Job: give a door stay's pin a firm thread. The stay is a slotted bar that stops an open cabinet door, and each end turns on a 10 mm shoulder screw with an M6 thread 8 mm long.

At one end the screw passes up through the door's bottom flange, 1.5 mm thick. At the other it passes up through a floor beam, 2.5 mm thick. The same part should serve both places. Each sheet has a 6.6 mm clearance hole, and your part lies on its inner side. In the door, the flange reaches 22 mm to one side of the screw and 16 mm to the other. A 3 mm gusset will also be welded on top there, 16 mm along from the screw.

If someone leans on the open door, the bar pulls sideways with 0.9 kN, about 7 mm below the sheet. Steel parts here are welded and coated. We build 200 kiosks a year with four of these in each, so 800.

The pull tries to tilt the screw: 0.9 kN x 7 mm = 6.3 N·m. Over the 5 mm radius of its shoulder that is about 1.3 kN along the thread. The door's 1.5 mm sheet would offer only a turn and a half of M6, so a thicker piece is needed.

I use 6 mm S235, laser-cut and tapped M6 in the middle. In the door the 8 mm thread fills all 6 mm; in the beam it still fills 5.5 mm. The material welds well to both.

The outline is 60 x 24 mm with 2 mm corners. The length spreads the tilting load along the thin flange and leaves 14 mm beyond the gusset's line. The width takes 12 mm on each side of the screw, which leaves 4 mm of the door's flange for a weld on the narrow side. The hole is central, so the block can't be fitted the wrong way round.

CAD program (build123d, mm):

```python
"""Stay block. Welded inside door or beam, it takes the thread of a stay's pin."""

from build123d import *

UP = (0, 0, 1)
RIGHT = (1, 0, 0)
FORE = (0, -1, 0)
AFT = (0, 1, 0)
M6 = 6
STAY_BLOCK_T = 6
AXES = {"x": RIGHT, "y": AFT, "z": UP}


def across(axis, at):
    """The plane square to an axis; its sketch coordinates are the other two axes, in their order."""
    return {"x": Plane((at, 0, 0), AFT, RIGHT), "y": Plane((0, at, 0), RIGHT, FORE), "z": Plane((0, 0, at), RIGHT, UP)}[axis]


def pad(sketch, axis, start, end, taper=0, mode=Mode.ADD):
    """Extrudes a sketch along an axis; a taper is draft, along +z."""
    extrude(across(axis, min(start, end)) * sketch, amount=abs(end - start), dir=AXES[axis], taper=taper, mode=mode)


def cut(sketch, axis, start, end, taper=0):
    pad(sketch, axis, start, end, taper, Mode.SUBTRACT)


def discs(d, places=((0, 0),), bore=0):
    with BuildSketch() as sketch:
        with Locations(*places):
            Circle(d / 2)
            if bore:
                Circle(bore / 2, mode=Mode.SUBTRACT)
    return sketch.sketch


def panes(w, h, r=0, places=((0, 0),)):
    with BuildSketch() as sketch:
        with Locations(*places):
            RectangleRounded(w, h, r) if r else Rectangle(w, h)
    return sketch.sketch


with BuildPart() as nut:
    pad(panes(60, 24, 2), "z", 0, STAY_BLOCK_T)
    cut(discs(M6), "z", 0, STAY_BLOCK_T)

result = nut.part
```
